- Housing of a worm drive that swings a welding torch.
- Datum: wheel axis (x, toward the torch) at the worm's mid-height; y toward the worm, z up.
- Wheel 42.4 mm across; its 6800 bearing lies at x -9 to -14.
- Worm axis upright at y 25. Two 625 bearings, outer faces at z ±19, go in from above.
- Cover at x 17.5: 44 mm spigot, 6 mm deep, M3 screws on a 40 mm square.
- Motor mount on z 28: M3 x 35 screws from below at x ±12.5, y 27.
- M5 x 0.5 (fine thread) sensor from above at x 8.2, tip at z 18.5.
- A bracket with a 24 mm bore, x -18 to -37, clamps the unit; a 3 mm dowel at y -13, z -13 stops it turning.
- Shafts are pressed into the bearings in place; the balls must not carry that force.
- 13 N m of bending and 4 N m of twist on the clamped end. Spatter, grease inside.
- 300 a year.

Worm and wheel need their axes square and 25 mm apart, so both bores are machined in one block of 6061, 35 mm wide. The wheel's 44 mm bore leaves 0.8 mm round the wheel and breaks into the worm's bore, where the two mesh.

The worm's bore is 16.01 mm straight down to one shoulder. Both 625 bearings slide in from above and are shut in by the mount.

A 19 mm long spigot on the back fits the bracket. Both deep bearings would otherwise sit over solid metal, and pressing a shaft in would load their balls. So a 12 mm way runs through the spigot and another comes up under the worm; an anvil through each backs the inner ring. Plugs close them afterwards. The hollow spigot keeps a 6 mm wall: 13 N m of bending over 1,270 mm³ gives 10 MPa.

A threaded M5 port in the wall behind the worm lets grease in.

CAD program (build123d, mm):

```python
"""Weave case."""

from build123d import *

X, Y, Z = Vector(1, 0, 0), Vector(0, 1, 0), Vector(0, 0, 1)
UP = Align.CENTER, Align.CENTER, Align.MIN
DOWN = Align.CENTER, Align.CENTER, Align.MAX
PITCH = {2: 0.4, 2.5: 0.45, 3: 0.5, 4: 0.7, 5: 0.8, 6: 1, 8: 1.25}  # metric coarse threads
CLEARANCE = {2: 2.4, 2.5: 2.9, 3: 3.4, 4: 4.5, 5: 5.5}
PRESS, BEARING_PRESS = 0.02, 0.01  # the seats of dowels and of bearings are this much under size
SLIP = 0.04  # what slides into a bore is this much under size
END_PLAY = 0.1  # along a shaft, between its two bearings; shims set it at assembly, to 0.05 either way
WEAVE_SHIM = 1
LEAD_IN = 0.4  # chamfer of seats and shaft ends
BEARING_W = 5
WORM_MODULE = 0.8
WHEEL_TEETH = 50
WORM_D = 10
WHEEL_D = WORM_MODULE * WHEEL_TEETH
WORM_Y = (WHEEL_D + WORM_D) / 2
WORM_END = 14
CASE_W, CASE_HALF, CASE_TOP, CASE_BORE, CASE_FLOOR, WORM_ROOM = 35, 25, 28, 44, -9, 16.01
CASE_SPIGOT_D, CASE_SPIGOT_L, CASE_DOWEL = 24, 19, (-13, -13)
ANVIL_WAY = 12  # behind each of the case's two deep bearings, so that an anvil backs the inner ring as the shaft is pressed in
CASE_STEP, CASE_STEP_Z, CASE_STEP_R = 0.8, 10, 8  # the upper front is set back
COVER_SPIGOT = 6
COVER_SCREW = 20
COVER_INNER = CASE_W / 2 - COVER_SPIGOT
VANE_D = 36
VANE_RIM = (6, COVER_INNER - END_PLAY - WEAVE_SHIM)
MOUNT_SCREW_SEAT = -1
MOUNT_SCREWS = [(x, 2) for x in (-12.5, 12.5)]
SENSOR_X = sum(VANE_RIM) / 2
SENSOR_Z = VANE_D / 2 + 0.5
BEARINGS = {"625": (5, 8.5, 16), "688": (8, 10.6, 16), "6800": (10, 12.9, 19)}  # bore, inner ring, outside
SEAT = {name: outside - BEARING_PRESS for name, (_, _, outside) in BEARINGS.items()}


def seats(points, way, under=0):
    """A place at each point, or so far under it, with z pointing out of the face."""
    return [Plane(Vector(p) - way * under, z_dir=way).location for p in points]


def bore(points, way, d, depth, under=0, lead=0):
    with Locations(*seats(points, way, under)):
        Cylinder(d / 2, depth, align=DOWN, mode=Mode.SUBTRACT)
        if lead:
            Cone(d / 2, d / 2 + lead, lead, align=DOWN, mode=Mode.SUBTRACT)


def tapped(points, way, m, depth, under=0):
    """Blind thread; the tap drill goes 2.5 pitches further."""
    bore(points, way, m, depth, under)
    bore(points, way, round((m - PITCH[m]) * 20 + 0.01) / 20, depth + 2.5 * PITCH[m], under)


def box(xs, ys, zs, mode=Mode.ADD):
    with Locations((sum(xs) / 2, sum(ys) / 2, sum(zs) / 2)):
        Box(abs(xs[1] - xs[0]), abs(ys[1] - ys[0]), abs(zs[1] - zs[0]), mode=mode)


def span(us, vs, radius=0, mode=Mode.ADD):
    """A rectangle between these bounds, in a sketch."""
    with Locations((sum(us) / 2, sum(vs) / 2)):
        size = abs(us[1] - us[0]), abs(vs[1] - vs[0])
        RectangleRounded(*size, radius, mode=mode) if radius else Rectangle(*size, mode=mode)


COVER_HOLES = [(y, z) for y in (-COVER_SCREW, COVER_SCREW) for z in (-COVER_SCREW, COVER_SCREW)]
WORM_ENDS = -WORM_END - BEARING_W, WORM_END + BEARING_W  # the bearings' outer faces
ANVIL_MOUTHS = [((-CASE_W / 2 - CASE_SPIGOT_L, 0, 0), -X), ((0, WORM_Y, -CASE_HALF), -Z)]

w, back = CASE_W / 2, WORM_Y + CASE_W / 2
worm, mount = [(0, WORM_Y, CASE_TOP)], [(x, WORM_Y + y, -CASE_HALF) for x, y in MOUNT_SCREWS]
with BuildPart() as case:
    box((-w, w), (-CASE_HALF, back), (-CASE_HALF, CASE_TOP))
    chamfer(case.edges().filter_by(Axis.X), 1.5)
    with BuildSketch(Plane.YZ):
        span((-2 * CASE_HALF, CASE_STEP - CASE_HALF), (CASE_STEP_Z - CASE_STEP_R, CASE_TOP + CASE_STEP_R), CASE_STEP_R)
    extrude(amount=w, both=True, mode=Mode.SUBTRACT)
    with Locations(*seats([(-w, 0, 0)], -X)):
        Cylinder((CASE_SPIGOT_D - SLIP) / 2, CASE_SPIGOT_L, align=UP)
    bore([(-w, *CASE_DOWEL)], -X, 3 - PRESS, 5, lead=LEAD_IN)
    bore([(w, 0, 0)], X, CASE_BORE, w - CASE_FLOOR, lead=LEAD_IN)
    bore([(CASE_FLOOR, 0, 0)], X, SEAT["6800"], BEARING_W, lead=LEAD_IN)
    bore([(CASE_FLOOR, 0, 0)], X, BEARINGS["6800"][2] - 3, BEARING_W + 1.5)
    bore(worm, Z, WORM_ROOM, CASE_TOP - WORM_ENDS[0], lead=LEAD_IN)  # both bearings slide in, H7
    bore(worm, Z, BEARINGS["625"][2] - 3, CASE_TOP - WORM_ENDS[0] + 1.5)
    for mouth, way in ANVIL_MOUTHS:
        bore([mouth], way, ANVIL_WAY, CASE_HALF, lead=LEAD_IN)  # reamed for a core plug
    bore(mount, -Z, 6, CASE_HALF + MOUNT_SCREW_SEAT)
    bore(mount, -Z, CLEARANCE[3], CASE_HALF + CASE_TOP)
    tapped([(w, y, z) for y, z in COVER_HOLES], X, 3, 6)
    bore([(SENSOR_X, 0, CASE_TOP)], Z, 5, CASE_TOP - SENSOR_Z)
    bore([(0, back, 0)], Y, 5, w)  # grease port

result = case.part
```
